- Pressure tube of a 6 t hydraulic jack. It stands upright on a steel base, inside a ring-shaped oil tank. Heights are from its foot.
- Base: round recess 41.2 mm wide and 2.5 mm deep; the joint must be oil-tight.
- Piston: enters from the top, with a lip seal for a 35 mm bore. The sealing edge travels from 7 to 167 mm.
- Once that edge passes 166 mm, oil must spill to the tank. The room above the piston must breathe to the tank.
- Guide bush: 37.94 mm across, 11 mm high, underside at 175 mm, with an O-ring round it. A round wire ring (2.5 mm wire, for a 38 mm bore) holds it down.
- Tank top: a 45.2 mm hole round the tube at about 181 mm, joined oil-tight.
- Oil: 61 MPa at rated load, 70 MPa at most.
- 20,000 a year.

Pressure sets the wall, and the two oil-tight joints ask for weldable steel. I use S355 as drawn tube E355+SR (yield 450 MPa), turned, drilled and honed.

The outside is 45 mm to pass the tank's hole. The weakest ring is the 35.6 mm hone run-out above the recess: 304 MPa at 70 MPa of oil. In the recess the foot is 41 mm wide, with oil on both sides; the weld fills a bevel above it.

At 175 mm the bore opens to 38 mm, which makes the bush's shoulder. A short taper below it leads the seal in. The ring groove leaves 2.25 mm of wall. Its lower edge is a 20° ramp, so the bush's O-ring isn't cut as it passes.

The spill hole is 0.8 mm at the bore, too fine for the seal's lip to enter, and widens to 1.5 mm outside. A 1.5 mm vent sits 2.5 mm below the shoulder.

The model, in CadQuery:

```python
"""Cylinder."""

from math import radians, tan
import cadquery as cq

STROKE = 160
BASE_T = 15.5
FLOOR = 13
CYLINDER_D, CYLINDER_TOP, MOUTH_CHAMFER = 45, 203.5, 1
BORE, MOUTH_D, LEAD_IN = 35, 38, 1.5
FOOT_BEVEL_W, FOOT_BEVEL_H, RUN_OUT_D, RUN_OUT_L = 2, 3.5, 35.6, 5  # the hone runs out below the cup
RING_WIRE = 2.5
RING_GROOVE_R = 1.4
RING_DOWN = 3.75
RING_RAMP_W, RING_RAMP_L = 0.9, 2.5  # the groove's unloaded edge leads the bush's O-ring in at 20 degrees
BYPASS_D, BYPASS_L, BYPASS_EARLY, VENT_D, VENT_DOWN = 0.8, 1.5, 1, 1.5, 2.5
EDGE = 0.5
FLANGE_H = 2
PAD_H = 0.5
LAND_H = 5.5
CUP_H = 5
CUP_LIP = 4
CUP_GROOVE = 5.5
CUP_BACKING_T = 1.5
POINT = tan(radians(90 - 118 / 2))  # depth of a drill's point for each mm of radius
CUP_HEEL = PAD_H + LAND_H + CUP_GROOVE
PISTON_H = CUP_HEEL + CUP_BACKING_T
CYLINDER_L, FOOT_D, FOOT_L = CYLINDER_TOP - FLOOR, CYLINDER_D - 2 * FOOT_BEVEL_W, BASE_T - FLOOR
BUSH_SEAT = PISTON_H + FLANGE_H + STROKE
BYPASS_Z, VENT_Z = STROKE - BYPASS_EARLY + CUP_HEEL - (CUP_LIP + CUP_H) / 2 + BYPASS_D / 2, BUSH_SEAT - VENT_DOWN
SPILLS = [(VENT_Z, VENT_D, CYLINDER_D / 2), (BYPASS_Z, VENT_D, (CYLINDER_D - BORE) / 2 - BYPASS_L), (BYPASS_Z, BYPASS_D, CYLINDER_D / 2)]  # height, drill, depth


def drill(d, depth):
    """A twist drill's hole, down from z = 0."""
    return (
        cq.Workplane("XZ")
        .polyline([(0, 1), (0, -depth - POINT * d / 2), (d / 2, -depth), (d / 2, 1)])
        .close()
        .revolve(360, (0, 0, 0), (0, 1, 0))
    )


outside, bore, mouth = CYLINDER_D / 2, BORE / 2, MOUTH_D / 2
cylinder = (
    cq.Workplane("XZ")
    .polyline([
        (RUN_OUT_D / 2, 0), (FOOT_D / 2, 0), (FOOT_D / 2, FOOT_L), (outside, FOOT_L + FOOT_BEVEL_H), (outside, CYLINDER_L - EDGE), (outside - EDGE, CYLINDER_L),
        (mouth + MOUTH_CHAMFER, CYLINDER_L), (mouth, CYLINDER_L - MOUTH_CHAMFER), (mouth, BUSH_SEAT), (bore + EDGE, BUSH_SEAT), (bore, BUSH_SEAT - LEAD_IN),
        (bore, RUN_OUT_L + EDGE), (RUN_OUT_D / 2, RUN_OUT_L),
    ])
    .close()
    .revolve(360, (0, 0, 0), (0, 1, 0))
)

ring_x, ring_z = (MOUTH_D + RING_WIRE) / 2 - RING_GROOVE_R, CYLINDER_L - RING_DOWN
ring_groove = (
    cq.Workplane("XZ")
    .moveTo(ring_x, ring_z - RING_GROOVE_R)
    .threePointArc((ring_x + RING_GROOVE_R, ring_z), (ring_x, ring_z + RING_GROOVE_R))
    .close()
    .revolve(360, (0, 0, 0), (0, 1, 0))
)
ring_ramp = (
    cq.Workplane("XZ")
    .polyline([(mouth, ring_z), (mouth, ring_z - RING_RAMP_L), (mouth + RING_RAMP_W, ring_z)])
    .close()
    .revolve(360, (0, 0, 0), (0, 1, 0))
)
cylinder = cylinder.cut(ring_groove).cut(ring_ramp)

for z, d, depth in SPILLS:  # the vent frees the room over the piston; the bypass ends the stroke, and is too fine for the cup to enter
    cylinder = cylinder.cut(drill(d, depth).rotate((0, 0, 0), (1, 0, 0), -90).translate((0, outside, z)))

result = cylinder
```
